After calibration, a service engineer must be able to see whether a robot's shoulder still stands at zero. We need a marked scale for the moving arm; the fixed side has a drilled dot, 2 mm across.

- The arm's hub is round, with an outside radius of 97 mm at the scale's middle plane, and a slight casting draft.
- A band 12 mm wide is free on it.
- The dot lies 49 mm to one side of that middle plane, on a rim of 100 mm radius.
- The scale is set against the dot after calibration, so it can't rely on holes made earlier.
- It must show which way the arm is off, and by roughly how much.
- Oil, dust and wiping; no load.
- Quantity: 1,500 a year.

The scale is placed only after calibration, so it is glued, and it must already have the hub's curve, or its ends would spring off. It is 0.8 mm aluminium, 5052-H32, engraved and cut flat by laser, then rolled to an inner radius of 97 mm and painted.

It is 50 mm long and 10 mm wide, which fits the free band. Five ticks stand 10 mm apart along the arc. The middle one is 8 mm long and the others 4, so zero can't be mistaken. All run out at the edge that faces the dot.

Each tick is 0.6 mm wide and 0.3 deep. At this radius 10 mm is about 5.9° and a tick's width about 0.35°. That shows a slipped zero but can't set one. The dot is 44 mm from the ticked edge, so a careful reading needs a small square laid across.

The part in FreeCAD (millimetres):

```python
"""J2 scale, rolled to a rim whose axis runs along y, r below the origin.

The origin is the middle of its back, and its ticks run out at the edge toward -y, which faces the dot."""

import math
import FreeCAD as App
import Part
from FreeCAD import Vector


def polar(r, angle, centre=(0, 0)):
    return centre[0] + r * math.cos(math.radians(angle)), centre[1] + r * math.sin(math.radians(angle))


SCALE = (50, 10, 0.8)
TICKS = {-20: 4, -10: 4, 0: 8, 10: 4, 20: 4}
TICK = (0.6, 0.3)

r = 97

length, width, t = SCALE
per_mm = math.degrees(1 / (r + t / 2))

arcs = []
for radius, side in ((r + t, 1), (r, -1)):
    spots = [polar(radius, 90 + k * per_mm * length / 2, (0, -r)) for k in (-side, 0, side)]
    arcs.append([Vector(x, -width / 2, z) for x, z in spots])
outer, inner = arcs
profile = Part.Wire([
    Part.Arc(*outer).toShape(),
    Part.makeLine(outer[2], inner[0]),
    Part.Arc(*inner).toShape(),
    Part.makeLine(inner[2], outer[0]),
])
plate = Part.Face(profile).extrude(Vector(0, width, 0))

for place, reach in TICKS.items():
    tick = Part.makeBox(TICK[0], reach, 2 * TICK[1], Vector(-TICK[0] / 2, -width / 2, t - TICK[1]))
    tick.rotate(Vector(0, 0, -r), Vector(0, -1, 0), place * per_mm)
    plate = plate.cut(tick)

result = plate
Part.show(result)
```
